Fixed frame of a camera lens used outdoors, dry; 12,000 a year. Heights (mm) run forward from the camera's seat.

- Rear housing: meets it at 25.5, bore 61 reaching 30.3, M2 screws on radius 28.6 at 35, 125, 215 and 305°.
- Aperture ring: bore 61, height 29.6 to 37.3, turns 30°; its 2.5 mm pin at 32.1 starts at 153.7°.
- Click ball: 1.5 mm, centre on radius 29.95 at 335°, height 32, on a 4.1 mm spring pressing 2.6 N.
- Focus nut: male M58 × 0.5, 36 to 45; its sleeve's lug, 0 to 36° ahead of 45.5, must stop after 288°.
- Outer sleeve: bore 63, from 38.4, M1.6 set screws at height 41.2, 20° and 140°.
- Two guide keys: M1.6 screws at radius 27.3, 1.9 either side of 80° and 260°, together bringing in 0.5 N m.

Keep 47.5 free through the middle, 55 ahead of 34.

Threads, spigots and bores must run true to one axis, so the frame is turned from 6061-T6 aluminium tube, then drilled, milled and anodised black.

Behind 33.5 the wall is 6.25 mm thick (60.9 outside, 48.4 inside), which gives the screws and the click pocket their metal. Ahead of that it thins to 1.25 mm to clear the nut, then holds 7.6 mm of M58 × 0.5 thread. A 65 mm collar at 37.4 keeps the aperture ring from moving forward.

A notch through the thick web lets the ring's pin sweep, and its two sides end the 30° turn. The front rim is cut away except for a 36° lug; with the sleeve's 36° lug, 288° remain.

The click pocket leaves 0.9 mm to the inner bore, about 0.4 under a drill's point, and carries only 2.6 N.

The part in OpenSCAD (millimetres):

```openscad
// Body. The frame, with the keys' screws, the preset pin's notch and the click pocket.

$fn = 96;
BODY_FN = 256;
eps = 0.125;

FOCUS_THREAD = [58, 0.5];
SMALL = [1.6, 0.35];  // screws
LONG = [2, 0.4];
SMALL_FREE = 1.8;
LONG_DEEP = 5;
RUN = 0.1;
LEAD_IN = 0.4;
RING_Z = 37.4;
TAPER_BORE = 63;
FOCUS_TURN = 288;
BODY_D = 61;
BODY_BORE = 58.4;
BODY_Z = [25.5, 45];
WEB_BORE = 48.4;
WEB_Z = 33.5;
LUG_Z = 47.5;
COLLAR_D = 65;
COLLAR_Z = 38.4;
INDEX_SCREW_X = 30.5;
INDEX_SCREW_Z = 41.2;
INDEX_SCREW_ANGLES = [20, 140];  // their tips key the tapered sleeve to the body
LUG_ARC = (360 - FOCUS_TURN) / 2;
KEY_ANGLES = [80, 260];
KEY_SCREWS = [[27.3, -1.9], [27.3, 1.9]];
LONG_R = 28.6;
LONG_ANGLES = [35, 125, 215, 305];
FIRST_CLICK = 3;  // degrees that the aperture ring turns to its first click, and then for each full stop
CLICK_STEP = 5.4;
CLICKS = [0, for (k = [0:5]) FIRST_CLICK + k * CLICK_STEP];  // f/3.5, 4, 5.6, 8, 11, 16, 22
RING_TURN = CLICKS[len(CLICKS) - 1];
PRESET_ANGLE = 153.7;
PRESET_D = 2.5;
BALL_ANGLE = 335;
BALL_Z = 32;
POCKET_D = 1.6;
POCKET_X = 25.1;
SHORT_SCREW_L = 4;

function polar(r, angle) = [r * cos(angle), r * sin(angle)];

// [diameter, height] points
OUTSIDE = [
    [BODY_D - RUN - 2 * LEAD_IN, BODY_Z[0]],
    [BODY_D - RUN, BODY_Z[0] + LEAD_IN],
    [BODY_D - RUN, RING_Z],
    [COLLAR_D, RING_Z],
    [COLLAR_D, COLLAR_Z],
    [TAPER_BORE - RUN, COLLAR_Z],
    [TAPER_BORE - RUN, BODY_Z[1] - LEAD_IN],
    [TAPER_BORE - RUN - 2 * LEAD_IN, BODY_Z[1]],
    [BODY_D - RUN, BODY_Z[1]],
    [BODY_D - RUN, LUG_Z],
];
INSIDE = [
    [WEB_BORE + 2 * LEAD_IN, BODY_Z[0]],
    [WEB_BORE, BODY_Z[0] + LEAD_IN],
    [WEB_BORE, WEB_Z],
    [BODY_BORE, WEB_Z],
    [BODY_BORE, RING_Z],
    [FOCUS_THREAD[0], RING_Z],
    [FOCUS_THREAD[0], BODY_Z[1]],
    [BODY_BORE, BODY_Z[1]],
    [BODY_BORE, LUG_Z],
];

// A drilled hole that points at the optical axis, between two distances from it.
module radial_hole(d, angle, bottom, top, z) {
    rotate(angle)
        translate([bottom, 0, z])
            rotate([0, 90, 0])
                cylinder(d = d, h = top - bottom);
}

module sector(r, start, arc) {
    polygon([[0, 0], for (k = [0:4]) polar(2 * r, start + arc * k / 4)]);
}

// The room that the preset pin sweeps; its sides stop the aperture ring.
module preset_notch() {
    height = WEB_Z - BODY_Z[0];
    translate([0, 0, BODY_Z[0] - eps])
        linear_extrude(height + eps) {
            sector(BODY_D, PRESET_ANGLE, RING_TURN);
            for (angle = [PRESET_ANGLE, PRESET_ANGLE + RING_TURN])
                rotate(angle)
                    translate([0, -PRESET_D / 2])
                        square([BODY_D, PRESET_D]);
        }
}

// A screw hole from the rear face.
module rear_hole(d, depth) {
    translate([0, 0, BODY_Z[0] - eps])
        cylinder(d = d, h = depth + eps);
}

module body() {
    difference() {
        rotate_extrude($fn = BODY_FN)
            polygon([
                for (p = OUTSIDE) [p[0] / 2, p[1]],
                for (i = [len(INSIDE) - 1:-1:0]) [INSIDE[i][0] / 2, INSIDE[i][1]],
            ]);

        // the front rim is cut down to one lug, which ends the focus travel both ways
        translate([0, 0, BODY_Z[1]])
            linear_extrude(LUG_Z)
                sector(BODY_D, 0, 360 - LUG_ARC);
        preset_notch();

        for (angle = KEY_ANGLES, p = KEY_SCREWS)
            rotate(angle)
                translate(p)
                    rear_hole(SMALL[0], SHORT_SCREW_L);
        for (a = LONG_ANGLES)
            translate(polar(LONG_R, a))
                rear_hole(LONG[0], LONG_DEEP);

        radial_hole(POCKET_D, BALL_ANGLE, POCKET_X, BODY_D / 2, BALL_Z);
        for (angle = INDEX_SCREW_ANGLES)
            radial_hole(SMALL_FREE, angle, INDEX_SCREW_X, TAPER_BORE / 2, INDEX_SCREW_Z);
    }
}

body();
```
